- Stationary handle and frame of a hand-held locking clamp.
- Datum: jaw pivot (0, 0), mm; y toward the jaws, x toward the fixed jaw.
- Moving jaw, 6 thick, turns at the datum on a stepped pin, 7 in one side and 6 in the other: 9.6 kN.
- Fixed jaw, 6.3 thick, on 6 mm countersunk rivets at (20.5, 13) and (18, −13): up to 8.6 kN. It leaves toward +x above y = −2.
- M10 × 1.5 screw along x = 18, 7.3 kN; its tip travels from y = −77 to −105.5.
- A 6 thick link reaches the tip from the −x side. Its end, rounded to 6.4 radius about the screw's axis, thrusts toward +x with 4.2 kN. A 3 × 10 cross pin, driven into the link once that is in place, sits 6.5 ahead of the tip and must keep the link in.
- Spring end at (23.9, −53.7), 32 N.
- Damp gloves, spatter; 20,000 a year from a press shop.

The frame has to hold two jaws, guide a link and act as a nut. One pressing in 2 mm 16MnCr5 does all three. At the head it is a channel 6.5 mm wide inside, with a window in the back for the fixed jaw.

Lower down the back swells to a 17 mm tube. Its 13 mm bore carries the link's rounded end and the side thrust. The slot stays 6.5 mm wide, so the 10 mm pin overlaps it by 1.75 mm a side. A 4 mm hole underneath lets the pin in.

The end is swaged to a neck 14.6 mm across, seam welded and tapped over 12 mm. Sheet 2 mm thick is too thin to thread, so the blank is wider there and the swage thickens it to about 3 mm round the thread's core.

A tab 3 mm wide, lanced from the back, holds the spring without another piece. The handle is case hardened with the neck stopped off, then nickel plated and baked.

The part in CadQuery (millimetres):

```python
"""Fixed handle."""

from itertools import pairwise
from math import acos, atan2, cos, dist, radians, sin, sqrt, tan
import cadquery as cq

A = (0, 0)
AXIS_X = 18  # the screw's axis
JAW_RIVETS = [(20.5, 13), (18, -13)]
SHEET = 2
JAW_T = 6
FIXED_JAW_T = JAW_T + 0.3  # the cheeks are riveted tight on it, and still leave the moving jaw free
CHANNEL = FIXED_JAW_T + 0.2
HALF = CHANNEL / 2 + SHEET
PIVOT_D, TENON_D = 7, 6  # the shouldered pivot rivets: in the lower cheek and the joint, and in the upper cheek
JAW_RIVET_D = 6
HEAD_Y, FLARE, SWAGE, END_Y = 26, (-51, -66), (-116, -123), -135
TUBE_D, NECK_D, BLEND_R = 17, 14.6, 3
BACK_X, BACK_CURVE = 32.8, (HEAD_Y, FLARE[1])  # the back at the head, and where it curves in to the tube
WINDOW_Y, WINDOW_RUN_OUT = -2, 12  # the fixed jaw leaves the channel above this; below, the opening runs out in the back
CHEEK = [(29.5, 21.6, 2), (28.5, -22.5, 46), (*A, 10), (-132, -80, -140), (10, -79.5, 2), (8.5, -83.5, -1.8), (13.4, -88, 4), (10.3, END_Y, 0), (40, END_Y, 0)]
TAB_Y, TAB_L, TAB_W, TAB_ANGLE = -47, 8.5, 3, 40  # the spring's tab, lanced from the back
LANCE_Y, LANCE_L, LANCE_W = TAB_Y + 2, TAB_L + 2, TAB_W + 0.2  # the opening that it leaves
PIN_HOLE_D = 4  # in the underside; the tail pin is driven in through it
TAIL_PIN = (18.5, -73.5)  # longer than the channel is wide, it can leave the tube neither sideways nor forward
THREAD_D = 10
SINK_D = 7.5


def outline(arcs):
    """The wire of the arcs and the tangents between them."""
    runs = []
    for (x0, y0, r0), (x1, y1, r1) in pairwise([*arcs, arcs[0]]):
        out = atan2(y1 - y0, x1 - x0) - acos((r0 - r1) / dist((x0, y0), (x1, y1)))
        runs.append(((x0 + r0 * cos(out), y0 + r0 * sin(out)), (x1 + r1 * cos(out), y1 + r1 * sin(out))))
    wire = cq.Workplane("XY").moveTo(*runs[0][0])
    for (a, b), arc in zip(pairwise([*runs, runs[0]]), [*arcs[1:], arcs[0]]):
        wire = wire.lineTo(*a[1])
        if arc[2]:
            wire = wire.tangentArcPoint(b[0], relative=False)
    return wire.close()


def ease(y, zone, start, end):
    """A size that blends smoothly from start to end over the zone."""
    k = min(max((y - zone[0]) / (zone[1] - zone[0]), 0), 1)
    return start + (end - start) * k * k * (3 - 2 * k)


def back_x(y):
    return ease(y, BACK_CURVE, BACK_X, AXIS_X + TUBE_D / 2)


def tube_r(y):
    return ease(y, FLARE, HALF + 0.02, TUBE_D / 2)


def handle_section(y, inset):
    """A keyhole: the round back, blended into flat cheeks, which run on past their outline."""
    x, r, half, blend = back_x(y) - tube_r(y), tube_r(y) - inset, HALF - inset, BLEND_R + inset
    centre = (-sqrt((r + blend) ** 2 - (half + blend) ** 2), half + blend)
    k = r / (r + blend)
    flat, touch = (x + centre[0], half), (x + centre[0] * k, centre[1] * k)
    other = lambda point: (point[0], -point[1])
    return (
        cq.Workplane("XZ", origin=(0, y, 0))
        .moveTo(*other(flat))
        .lineTo(-15, -half)
        .lineTo(-15, half)
        .lineTo(*flat)
        .radiusArc(touch, -blend)
        .threePointArc((x + r, 0), other(touch))
        .radiusArc(other(flat), -blend)
        .close()
    )


def neck_form(start_d, end_d):
    return (
        cq.Workplane("XY", origin=(AXIS_X, 0, 0))
        .moveTo(0, SWAGE[0])
        .lineTo(start_d / 2, SWAGE[0])
        .spline([(end_d / 2, SWAGE[1])], tangents=[(0, -1), (0, -1)], includeCurrent=True)
        .lineTo(end_d / 2, END_Y)
        .lineTo(0, END_Y)
        .close()
        .revolve(360, (0, 0, 0), (0, 1, 0))
    )


def handle_form(inset):
    """Channel and tube as a closed solid, inset under the skin."""
    lofts = [cq.Solid.makeLoft([handle_section(a + (b - a) * k / 4, inset).val() for k in range(5)]) for a, b in pairwise((HEAD_Y, *FLARE))]
    tube = handle_section(FLARE[1], inset).extrude(FLARE[1] - SWAGE[0])
    return tube.union(cq.Workplane("XY").newObject(lofts), glue=True)


def handle_shell():
    shell = handle_form(0).cut(handle_form(SHEET))
    neck = neck_form(TUBE_D, NECK_D).cut(neck_form(TUBE_D - 2 * SHEET, THREAD_D))
    # the link's slot closes in the swage; the seam beyond it is welded
    slot = (
        cq.Workplane("YZ", origin=(AXIS_X, SWAGE[0], 0))
        .ellipse(SWAGE[0] - SWAGE[1] - 1, CHANNEL / 2 - 0.02)
        .extrude(-TUBE_D)
    )
    return shell.union(neck).cut(slot)


def spring_tab():
    root_x = back_x(TAB_Y) - SHEET / 2 - 0.1
    bend_r, angle = 2.5 * SHEET, radians(TAB_ANGLE)
    inner, outer = bend_r - SHEET / 2, bend_r + SHEET / 2
    setback = bend_r * tan(angle / 2)
    return (
        cq.Workplane("XY", origin=(root_x - bend_r, TAB_Y + setback, 0))  # the centre of the bend
        .moveTo(outer, 3 - setback)
        .lineTo(outer, 0)
        .tangentArcPoint((outer * cos(angle), -outer * sin(angle)), relative=False)
        .polarLine(TAB_L - setback, 270 - TAB_ANGLE)
        .polarLine(SHEET, 180 - TAB_ANGLE)
        .polarLine(TAB_L - setback, 90 - TAB_ANGLE)
        .tangentArcPoint((inner, 0), relative=False)
        .lineTo(inner, 3 - setback)
        .close()
        .extrude(TAB_W / 2, both=True)
    )


handle = handle_shell().intersect(outline(CHEEK).extrude(TUBE_D, both=True))

# openings in the back, for the fixed jaw and behind the tab
window = cq.Workplane("XY", origin=(AXIS_X, WINDOW_Y, 0)).box(TUBE_D, HEAD_Y - WINDOW_Y, CHANNEL, centered=(False, False, True))
run_out = cq.Workplane("YZ", origin=(AXIS_X, WINDOW_Y, 0)).ellipse(WINDOW_RUN_OUT, CHANNEL / 2 - 0.02).extrude(TUBE_D)
lance = cq.Workplane("XY", origin=(AXIS_X, LANCE_Y - LANCE_L, 0)).box(TUBE_D, LANCE_L, LANCE_W, centered=(False, False, True))
handle = handle.cut(window).cut(run_out).cut(lance)
handle = handle.union(spring_tab())

tenon = cq.Workplane("XY").moveTo(*A).circle(TENON_D / 2).extrude(TUBE_D, both=True)
pivot = cq.Workplane("XY").moveTo(*A).circle(PIVOT_D / 2).extrude(-TUBE_D)
tail_pin = cq.Workplane("XY").moveTo(*TAIL_PIN).circle(PIN_HOLE_D / 2).extrude(-TUBE_D)
handle = handle.cut(tenon).cut(pivot).cut(tail_pin)

rivets = cq.Workplane("XY").pushPoints(JAW_RIVETS).circle(JAW_RIVET_D / 2).extrude(TUBE_D, both=True)
cone = cq.Solid.makeCone(SINK_D / 2 - 1, SINK_D / 2 + 1, 2)
sinks = cq.Workplane("XY", origin=(0, 0, HALF - 1)).pushPoints(JAW_RIVETS).eachpoint(lambda loc: cone.moved(loc), True)  # countersinks
handle = handle.cut(rivets).cut(sinks).cut(sinks.mirror("XY"))

result = handle
```
